Each of the four air lines of a robot tool changer crosses the joint through a small plug-in nozzle, at 6 bar, pushed together and pulled apart about ten times a day. It is fixed in a 6 mm hole through a steel hub 6 mm thick; behind the hub, the wrist body has a gland 8 mm across and 2.5 mm deep for a 5 x 1.8 O-ring, and then a 6.2 mm air way that ends 7.5 mm below the hub. In front, it enters a 10 mm bore in the tool, 6.8 mm deep from the hub's face, and seals there with an 8 x 1.2 O-ring that has to stay short of a side drilling starting 3.15 mm from that face. The nozzles stand on a 12 mm square; 4,000 are needed a year.

Two O-ring grooves decide the process: turned from rod, they have no parting line to leak across. Acetal slides into the tool's bore without scoring it and takes a press fit, here 6.06 mm in the 6 mm hole.

The front is 9.8 mm across, 0.1 mm clear all round, and 4 mm high with a rounded nose. Its groove is 8 mm across and ends 2.3 mm from the hub's face, short of the side drilling. The cord of 1.2 mm has a 1.0 mm gap, a 17% squeeze.

The shank is 10 mm long. Its groove starts exactly behind the hub and is as high as the gland, so the second ring seals the shank and also keeps it from being pulled forward through the 6 mm hole. The groove's root is 5 mm, so the air bore is 3 mm there, which leaves a 1 mm wall. In the front it opens to 4 mm.

The model, in build123d:

```python
"""Air spigot."""

import math
from build123d import *

MOUTH = 0.2  # chamfer at the mouth of a hole
LEAD_IN = 0.4  # chamfer where a part is put into another
DRILL_POINT = 140
HUB_SEAT_DEPTH = 2
GLAND_DEPTH = 2.5
PLATE_STROKE = 0.2  # this and the four sizes below add up to the hub's height over the wrist body
POCKET_FLOOR = 1.3
CLAMP_T = 0.6
FLANGE_T = 1.6
WASHER_T = 0.3
CLAMP_Z = POCKET_FLOOR + WASHER_T
FLANGE_Z = CLAMP_Z + CLAMP_T + PLATE_STROKE
HUB_TOP = FLANGE_Z + FLANGE_T
SPIGOT_D, SPIGOT_H, SPIGOT_NOSE = 9.8, 4, 0.6
SPIGOT_BORE, SPIGOT_MOUTH = 4, 0.5
GROOVE_D, GROOVE_W, GROOVE_Z = 8, 1.5, 0.8  # the tool's bore squeezes its O-ring by 17%
SHANK_D = 6.06
SHANK_L = 10
SHANK_BORE = 3
SHANK_GROOVE_D, SHANK_GROOVE_Z = 5, -HUB_TOP - HUB_SEAT_DEPTH  # its O-ring also locks the spigot behind the hub


def turned(points):
    """The half section of a round part, as (radius, z)."""
    with BuildSketch(Plane.XZ) as half:
        Polygon(*points, align=None)
    return half.sketch


def stepped_hole(*steps, mouth=MOUTH, lead=45, point=None):
    """A hole down from z = 0, as steps of (diameter, depth), with a chamfer at its mouth and a flat floor or a drill's point."""
    r, wide = steps[0][0] / 2, mouth * math.tan(math.radians(lead))
    points = [(0, 1), (r + wide, 1), (r + wide, 0), (r, -mouth)] if mouth else [(0, 0), (r, 0)]
    for (d, depth), (next_d, _) in zip(steps, steps[1:]):
        points += [(d / 2, -depth), (next_d / 2, -depth)]
    d, depth = steps[-1]
    points += [(d / 2, -depth), (0, -depth - (d / 2 / math.tan(math.radians(point / 2)) if point else 0))]
    with BuildPart(mode=Mode.PRIVATE) as hole:
        revolve(turned(points), Axis.Z)
    return hole.part


def cut(places, hole):
    with Locations(*places):
        add(hole, mode=Mode.SUBTRACT)


r, shank, root, waist = SPIGOT_D / 2, SHANK_D / 2, GROOVE_D / 2, SHANK_GROOVE_D / 2
with BuildPart() as spigot:
    revolve(turned([(0, -SHANK_L), (shank - LEAD_IN, -SHANK_L), (shank, 2 * LEAD_IN - SHANK_L),
                    (shank, SHANK_GROOVE_Z - GLAND_DEPTH), (waist, SHANK_GROOVE_Z - GLAND_DEPTH), (waist, SHANK_GROOVE_Z), (shank, SHANK_GROOVE_Z), (shank, 0),
                    (r, 0), (r, GROOVE_Z), (root, GROOVE_Z), (root, GROOVE_Z + GROOVE_W), (r, GROOVE_Z + GROOVE_W), (r, SPIGOT_H), (0, SPIGOT_H)]), Axis.Z)
    fillet(spigot.faces().sort_by(Axis.Z)[-1].edges(), SPIGOT_NOSE)
    cut([(0, 0, SPIGOT_H)], stepped_hole((SPIGOT_BORE, SPIGOT_H - GROOVE_Z), mouth=SPIGOT_MOUTH, point=DRILL_POINT))
    Hole(SHANK_BORE / 2)

result = spigot.part
```
